Finished prints leave a large printer on a removable sheet, which is then flexed to free them. One sheet per printer, 150 a year.

- Datum: the middle of the bed. The sheet lies on a magnetic mat and is held by it alone.
- Prints cover x = ±500 and y = -500 to +450 mm; the front is at -y.
- Four guide shafts, 25 mm in diameter, stand at (±520, ±590). The sheet is drawn out flat toward the front, between the front pair.
- When the bed is at its highest, buffers 40 mm in diameter round the shafts press on the bed plate. They mustn't touch the sheet.
- The bed plate's front edge is at y = -625. The closed doors leave room to y = -675.
- One person must be able to peel the sheet off the magnet by hand and carry it.
- It works at up to 120 °C and must spring back flat after every print.

The sheet must bend by hand, again and again, and lie flat afterwards. That calls for spring steel, 0.5 mm thick, laser-cut and powder coated. Bent to a radius of 150 mm it is stressed to 210,000 x 0.5 / 300 = 350 MPa, which would leave mild steel bent.

It weighs 1.25 m² x 0.5 mm x 7850 kg/m³ = 4.9 kg. At 1 mm it would weigh twice that and be eight times as stiff.

The way out sets the width. Between the front shafts there are 1040 - 25 = 1015 mm. At 1004 mm the sheet covers the printing width and passes with 5.5 mm on each side.

The buffers reach in to x = 500, over the edge of a plain rectangle. So each corner is cut back to x = 490 and y = 560, which clears them by 10 mm.

At the front, two tabs 80 mm wide stand out 25 mm from the sheet's edge. They reach 20 mm past the bed plate, where fingers can get under them and start the peel.

CAD program (build123d, mm):

```python
"""Build sheet."""

from build123d import *

BED_D = 1250
SHEET_T = 0.5
SHEET_MARGIN = 5
SHEET_NOTCH = 30
SHEET_W, SHEET_TAB, SHEET_TAB_X = 1004, (80, 25), 300  # it is drawn out flat between the front shafts
SHAFT_X = 520
LIFT_Y = 590
XP = (1, 0, 0)
YP = (0, 1, 0)
UP = (0, 0, 1)
BOTH = (-1, 1)


def prism(sketch, axis, ends, mode=Mode.ADD):
    """Extrudes a sketch along an axis. Its coordinates are (y, z) along X, (x, z) along Y and (x, y) along Z."""
    plane, way = {"X": (Plane.YZ, XP), "Y": (Plane.XZ, YP), "Z": (Plane.XY, UP)}[axis]
    start = Pos(Vector(way) * min(ends)) * plane.location
    extrude([f.moved(start) for f in sketch.faces()], amount=abs(ends[1] - ends[0]), dir=way, mode=mode)


def oblong(w, h, r, centres=((0, 0),)):
    """Rectangles with round corners; with r half the height or width, slots."""
    with BuildSketch() as face:
        with Locations(*centres):
            if 2 * r < min(w, h):
                RectangleRounded(w, h, r)
            else:
                SlotOverall(max(w, h), min(w, h), rotation=0 if w > h else 90)
    return face.sketch


def bed_layer(wide, thick):
    """Covers the bed but for the shafts' corners."""
    prism(oblong(wide, 2 * (LIFT_Y - SHEET_NOTCH), 5), "Z", (0, thick))
    prism(oblong(2 * (SHAFT_X - SHEET_NOTCH), BED_D - 2 * SHEET_MARGIN, 5), "Z", (0, thick))


with BuildPart() as p:
    bed_layer(SHEET_W, SHEET_T)
    prism(oblong(SHEET_TAB[0], 2 * SHEET_TAB[1], 10, [(s * SHEET_TAB_X, SHEET_MARGIN - BED_D / 2) for s in BOTH]), "Z", (0, SHEET_T))

result = p.part
```
